Please design the panel that covers one long side and most of one end of a mobile robot's base. x is forward and y left from the robot's centre, z up from the floor.

Outer faces lie at y = -590 and x = 739, joined by a 75 mm outside radius, from z = 30 to 198. At y = 445 it meets a corner panel flush. Its rear end meets another panel at x = -577 below z = 159, and at x = -664 above.

M4 threads in the chassis: side x = ±568, z = 77 and x = ±252, z = 44; end y = ±364, z = 98. A bumper rail outside has M4 threads at z = 42.5: y = -470, -160, 200 and x = 620. Its 4 mm lead enters at y = 134.

A lamp band, 25 high, fills the whole rounded corner at z = 111. A camera needs the middle 160 mm of the end free above z = 171. It gets kicked. 120 a year.

One piece of 2 mm DC01 covers side, corner and end, so no seam shows at the corner. The flat blank is about 2.4 m long and 168 mm high. It is laser cut with all its openings, then rolled once to the 75 mm radius, and powder coated after welding.

The rear end is stepped to follow the neighbouring panel, with a 0.5 mm seam. At y = 445 the edge is plain, for a weld that is ground flush.

The six chassis screws pass 5 mm holes, which leave an M4 half a millimetre each way for the welded chassis. The bumper rail's four holes are 4.5 mm. An 8 mm hole passes its lead.

The lamp slot is 25.5 mm high and runs right round the corner; 68 mm of sheet below it and 74 above hold the corner together. The camera's notch is open at the top.

The part in CadQuery (millimetres):

```python
"""Skirt."""

import cadquery as cq

CLEARANCE = 30
BASE_TOP = 200
BASE_X = 739
HALF_W = 590
CORNER = 75
SKIN, SEAM = 2, 0.5
LAMP_H = 25
BASE_LAMP_Z = 111
CLEAR = {3: 3.4, 4: 4.5, 5: 5.5, 6: 6.6, 8: 9, 10: 11, 12: 13.5}  # ISO 273 clearance holes
COVER_HOLE = 5  # round the M4 that join welded pieces
EDGE_LEAD_Y = 134
SKIRT_TOP = BASE_TOP - SKIN
SKIRT_SEAM_X, SKIRT_SEAM_Y, SKIRT_SEAM_Z = 577, 445, 159
SKIRT_SIDE_SCREWS, SKIRT_END_SCREWS = [(-568, 77), (-252, 44), (252, 44), (568, 77)], [(-364, 98), (364, 98)]
BUMPER_H = 25
BUMPER_Z = CLEARANCE + BUMPER_H / 2
BUMPER_SIDE_SCREW, BUMPER_END_SCREWS = 620, (-470, -160, 200, 470)
RECESS_W = 160
RECESS_Z = 171


def block(x0, x1, y0, y1, z0, z1):
    return cq.Workplane("XY", origin=(x0, y0, z0)).box(x1 - x0, y1 - y0, z1 - z0, centered=False)


def holes(d, wall, points, depth=8):
    """Holes that reach depth to both sides of the points."""
    return cq.Workplane(wall).pushPoints(points).circle(d / 2).extrude(depth, both=True)


def lamp_slot(half_x, z):
    return block(half_x - CORNER, half_x + 1, -HALF_W - 1, CORNER - HALF_W, z - (LAMP_H + SEAM) / 2, z + (LAMP_H + SEAM) / 2)


def make_skirt():
    side = cq.Plane.named("XZ", origin=(0, -HALF_W, 0))
    end = cq.Plane.named("YZ", origin=(BASE_X, 0, 0))
    start_x = CORNER - BASE_X + SEAM
    bumper_end_screws = [(y, BUMPER_Z) for y in BUMPER_END_SCREWS if y <= SKIRT_SEAM_Y]
    return (
        cq.Workplane("XY", origin=(0, 0, CLEARANCE))
        .moveTo(start_x, -HALF_W)
        .lineTo(BASE_X - CORNER, -HALF_W)
        .tangentArcPoint((BASE_X, CORNER - HALF_W), relative=False)
        .lineTo(BASE_X, SKIRT_SEAM_Y)
        .lineTo(BASE_X - SKIN, SKIRT_SEAM_Y)
        .lineTo(BASE_X - SKIN, CORNER - HALF_W)
        .tangentArcPoint((BASE_X - CORNER, SKIN - HALF_W), relative=False)
        .lineTo(start_x, SKIN - HALF_W)
        .close()
        .extrude(SKIRT_TOP - CLEARANCE)
        .cut(block(-BASE_X, SEAM - SKIRT_SEAM_X, -HALF_W - 1, 0, 0, SKIRT_SEAM_Z + SEAM))
        .cut(block(BASE_X - 9, BASE_X + 1, -RECESS_W / 2, RECESS_W / 2, RECESS_Z, BASE_TOP))
        .cut(lamp_slot(BASE_X, BASE_LAMP_Z))
        .cut(holes(COVER_HOLE, side, SKIRT_SIDE_SCREWS))
        .cut(holes(COVER_HOLE, end, SKIRT_END_SCREWS))
        .cut(holes(CLEAR[4], end, bumper_end_screws))
        .cut(holes(CLEAR[4], side, [(BUMPER_SIDE_SCREW, BUMPER_Z)]))
        .cut(holes(8, end, [(EDGE_LEAD_Y, BUMPER_Z)]))  # lead of the safety edge
    )


result = make_skirt()
```
